An action camera rides in a holder above a quadcopter's nose. This part joins that holder to the roof.

Datum: upper face of the roof, y to the tail from the frame's centre, mm.
- M3 screws go down into pillars at (±12.5, -71) and (±15, -29.5).
- The holder straddles this part with a slot 5.2 wide on the middle line. Its two cheeks are 24 wide in all and end 3 above the roof. Two M3 cross bolts join them, 8.2 above the roof at y = -56.5 and -36.7.
- The camera presses down with 7 N at full thrust, at y = -41.
- The pilot's lens ring, 18 wide, swings up through the roof. It sweeps a radius of 17.1 about a cross axis at y = -57.3, 13.5 below the datum, and needs cover from above where room allows. The lens looks up to 45° above level and sees 150°.
- Propeller tips pass within 63.5 of (±81.8, -67.4) at this level.
- The battery's pad starts at y = -22.

Quantity: 9 a year.

A flat foot, an upright fin and a curved hollow in one piece suit powder printing in PA12, laid on the face that meets the roof.

The foot is 2.8 mm thick and held by the four pillar screws, whose heads sit 2.4 mm above the roof. Beside the propellers it is 32.8 mm wide, which leaves 2 mm to the blade tips. The fin is 4.8 mm thick, for 0.2 mm of play a side in the holder's slot. Both bolts pass through it, 19.8 mm apart, and the camera's 7 N falls between them, so the joint isn't levered open.

A hollow of 17.4 mm radius, turned about the axis on which the ring swings, clears the ring by 0.3 mm. Over it a small gable, 5.2 mm high at the ridge, covers the upper half of the ring's front rim at full tilt. In the middle the foot is notched back to y = -63.8 for the lens's view, so the middle of the glass is bare from above. The view still isn't clear: at full tilt the notch's sides come to about 45° from the lens's axis and the fin's nose to about 50°, inside the 75° to which it sees, so the foot shows at both sides of the picture and the fin can show at the top. A wider notch would bare more of the glass. The gable's rear edge is only 0.7 mm thick at the sides and is the first place to crack. Behind it a window stays open. There the ring's top edge rises 3 mm above the roof at full tilt, and the holder's cheeks leave next to no room for cover.

The model, in FreeCAD:

```python
"""Holder base. The roof's upper face, the brief's datum, lies at z = 31; y is as in the brief."""

import FreeCAD as App
import Part
from FreeCAD import Vector
from math import sin, tan

PLATE_T = 2
STANDOFF_L = 25
Z_BOTTOM = 2
Z_ARM = Z_BOTTOM + PLATE_T
Z_TOP = Z_ARM + STANDOFF_L
Z_ROOF = Z_TOP + PLATE_T
M3_PRINTED = 3.4
STANDOFFS = [(12.5, -71), (15, -29.5), (15, 26.5), (12.5, 73)]  # left side, nose to tail
PIVOT_Y = -57.3
PIVOT_Z = 17.5
BASE_HALF = [(0, -63.8, 1), (10.5, -76.6, 3), (16.4, -76.6, 4), (16.4, -60, 20), (19, -36, 30), (19, -25, 3.8), (0, -25, 0)]
BASE_T, BASE_SEAT, BASE_ROUND, BASE_SINK_D = 2.8, 2.4, 0.6, 6.2
BROW_W, BROW_H, BROW_BACK = 24, 2.4, -61.5  # the gable over the lens ring's front rim
SCOOP = [(0, 0, 0), (9.4, 0, 0), (9.4, -16.2, 0), (4, -17.4, 6), (0, -17.4, 0)]  # swept about the lens ring's cross axis
BOLTS = [(-56.5, 39.2), (-36.7, 39.2)]  # y, z
FIN_W, FIN = 4.8, [(-62, Z_ROOF + 1, 0), (-32, Z_ROOF + 1, 0), (-32, 42.5, 2), (-50, 45, 8), (-62, 49.3, 1.5), (-66.6, 46.8, 1.5), (-66.6, 41.5, 3), (-62, 37, 0)]


def rounded(corners, plane=App.Placement()):
    """The face inside a list of corners, each rounded by its radius."""
    ends = []
    for before, (x, y, r), after in zip(corners[-1:] + corners[:-1], corners, corners[1:] + corners[:1]):
        p = Vector(x, y, 0)
        a = (Vector(before[0], before[1], 0) - p).normalize()
        b = (Vector(after[0], after[1], 0) - p).normalize()
        half = a.getAngle(b) / 2
        if r:
            middle = p + (a + b).normalize() * (r / sin(half) - r)
            ends.append((p + a * (r / tan(half)), middle, p + b * (r / tan(half))))
        else:
            ends.append((p, None, p))
    edges = []
    for (start, middle, end), following in zip(ends, ends[1:] + ends[:1]):
        if middle is not None:
            edges.append(Part.Arc(start, middle, end).toShape())
        edges.append(Part.LineSegment(end, following[0]).toShape())
    face = Part.Face(Part.Wire(edges))
    face.Placement = plane
    return face


def both_sides(half):
    """A whole outline from its left half, which starts and ends on the middle line."""
    whole = half + [(-x, y, r) for x, y, r in half[-2:0:-1]]
    return [c for c in whole if c[0] or c[2]]


def mirrored(points):
    return [(side * x, y) for x, y in points for side in (1, -1)]


ACROSS = App.Placement(Vector(0, 0, 0), App.Rotation(Vector(1, 1, 1), 120))  # side outlines: y and z

outline = rounded(both_sides(BASE_HALF), App.Placement(Vector(0, 0, Z_ROOF), App.Rotation()))

low = Z_ROOF + BASE_T - BASE_ROUND
gable = Part.makePolygon([
    Vector(-BROW_W / 2, BROW_BACK, low),
    Vector(BROW_W / 2, BROW_BACK, low),
    Vector(0, BROW_BACK, low + BASE_ROUND + BROW_H),
    Vector(-BROW_W / 2, BROW_BACK, low),
])
brow = Part.Face(gable).extrude(Vector(0, -20, 0))
brow = brow.common(outline.extrude(Vector(0, 0, 10)))

base = outline.extrude(Vector(0, 0, BASE_T))
upper_rim = [e for e in base.Edges if e.CenterOfMass.z > Z_ROOF + BASE_T - 0.01]
base = base.makeChamfer(BASE_ROUND, upper_rim)
base = base.fuse(brow).removeSplitter()

# window under the holder's cheeks
window = Part.makeBox(2 * SCOOP[1][0], 10, 2 * BASE_T, Vector(-SCOOP[1][0], BROW_BACK, Z_ROOF))
base = base.cut(window)

fin = rounded(FIN, ACROSS).translated(Vector(-FIN_W / 2, 0, 0)).extrude(Vector(FIN_W, 0, 0))
base = base.fuse(fin).removeSplitter()

for x, y in mirrored(STANDOFFS[:2]):
    sink = Part.makeCylinder(BASE_SINK_D / 2, BASE_T + BROW_H - BASE_SEAT, Vector(x, y, Z_ROOF + BASE_SEAT))
    hole = Part.makeCylinder(M3_PRINTED / 2, BASE_T + 1, Vector(x, y, Z_ROOF - 1))
    base = base.cut(sink).cut(hole)

for y, z in BOLTS:
    base = base.cut(Part.makeCylinder(M3_PRINTED / 2, 2 * FIN_W, Vector(-FIN_W, y, z), Vector(1, 0, 0)))

# hollow for the lens ring as it swings up
pivot = Vector(0, PIVOT_Y, PIVOT_Z)
scoop = rounded(both_sides(SCOOP), App.Placement(pivot, App.Rotation()))
base = base.cut(scoop.revolve(pivot, Vector(-1, 0, 0), 110))

result = base.removeSplitter()
Part.show(result)
```
